Design the wheel centre for a 1:18 toy car; all four wheels use the same one, so 800,000 a year. It should look like a polished sports-car wheel.

Take the tyre's inner side face as datum and measure outward. The rubber tyre is 33 mm in diameter and 12 wide, with a relaxed bore of 26.3; its bore can be moulded to suit whatever you need to stop it creeping. The axle is 2 mm steel wire with a knurled end that reaches 8.6 mm out. At the front wheels a fixed boss of 4.6 diameter ends at 1.3, and your hub runs beside it.

A driven wheel passes up to 0.04 N m from axle to tyre. Children pull at tyres.

The rim must grip a thin axle and a soft tyre, and shine. I mould it in ABS, which takes metallising well. The hub is masked, since a coating in the bore would change the press fit.

The rim is 27 mm across, so the tyre is stretched by 0.7. Five lugs, 0.6 high, sit under the middle of the tread and enter pockets in the tyre; they carry the torque that friction might not. The mould parts through those lugs, with the surface falling away to both sides. The gate is on a lug too, so the tyre hides its mark.

The hub starts at 1.4, which leaves 0.1 to the fixed boss. Its 1.97 hole is blind and ends at 9.6, behind a closed cap, and holds the axle over about 7 mm. Five spokes join the hub to a ring mostly 1.1 to 1.4 thick.

The model, in CadQuery:

```python
"""Rim. Axis z, its inner face on z = 0."""

from math import radians, tan
import cadquery as cq

PRESS_D = 1.97
TYRE_W = 12
RIM_D = 27
RIM_HUB_Z = 1.4
SPOKES = 5
LUG_H = 0.6


def post(d, a, b, draft=0.6):
    """A round boss, peg or hole of diameter d at a; the draft narrows it toward b."""
    length = abs(b - a)
    way = cq.Vector(0, 0, 1 if b > a else -1)
    return cq.Workplane(obj=cq.Solid.makeCone(d / 2, d / 2 - length * tan(radians(draft)), length, cq.Vector(0, 0, a), way))


def facets(*faces):
    """The faceted block that the faces enclose, each given by its corners."""
    shell = cq.Shell.makeShell([cq.Face.makeFromWires(cq.Wire.makePolygon([cq.Vector(*p) for p in face], close=True)) for face in faces])
    return cq.Workplane(obj=cq.Solid.makeSolid(shell))


def rim_lug():
    z = TYRE_W / 2
    return (
        cq.Workplane("YZ", origin=(RIM_D / 2 - 0.6, 0, 0))
        .polyline([(2, z - 1.8), (2.2, z), (2, z + 1.8), (-2, z + 1.8), (-2.2, z), (-2, z - 1.8)])
        .close()
        .extrude(LUG_H + 0.6, taper=20)
    )


def rim_spoke():
    x = RIM_D / 2 - 0.8
    # the end sections, at the hub and at the rim
    h = [(1, -2.3, 8.4), (1, 2.3, 8.4), (1, 1.5, 10.6), (1, 0, 11.2), (1, -1.5, 10.6)]
    e = [(x, -0.9, 9.4), (x, 0.9, 9.4), (x, 0.5, 11.2), (x, 0, 11.5), (x, -0.5, 11.2)]
    block = facets(
        h,
        e,
        (h[0], h[1], e[1], e[0]),
        (h[1], e[1], e[2]),
        (h[1], e[2], h[2]),
        (h[2], e[2], e[3]),
        (h[2], e[3], h[3]),
        (h[0], e[0], e[4]),
        (h[0], e[4], h[4]),
        (h[4], e[4], e[3]),
        (h[4], e[3], h[3]),
    )
    groove = (
        cq.Workplane("XY", origin=(0, 0, 10.4))
        .polyline([(4.6, -0.55), (9.6, -0.2), (9.6, 0.2), (4.6, 0.55)])
        .close()
        .extrude(1.6)
    )
    return block.cut(groove)


r = RIM_D / 2
rim = (
    cq.Workplane("XZ")
    .polyline([(r - 1.25, 0), (r - 0.15, 0), (r, TYRE_W / 2), (r - 0.12, TYRE_W - 0.3), (r - 0.4, TYRE_W), (r - 1.1, TYRE_W), (r - 1.5, TYRE_W - 1.2)])
    .close()
    .revolve(360, (0, 0, 0), (0, 1, 0))
)

spoke, lug = rim_spoke(), rim_lug()
for k in range(SPOKES):
    angle = 360 / SPOKES * k
    rim = rim.union(spoke.rotate((0, 0, 0), (0, 0, 1), angle))
    rim = rim.union(lug.rotate((0, 0, 0), (0, 0, 1), angle))

rim = rim.union(post(4.8, 9, RIM_HUB_Z)).union(post(6, 8.4, 11.4, 6))

# The pin hole, with a lead-in at its mouth
pilot = cq.Workplane("XY", origin=(0, 0, RIM_HUB_Z)).circle(PRESS_D / 2).extrude(9.6 - RIM_HUB_Z)
rim = rim.cut(pilot).cut(post(PRESS_D + 0.5, RIM_HUB_Z, RIM_HUB_Z + 0.3, 45))

bores = cq.Workplane("XY", origin=(0, 0, 11)).polarArray(1.7, 36, 360, SPOKES).circle(0.5).extrude(1)
rim = rim.cut(bores)

result = rim
```
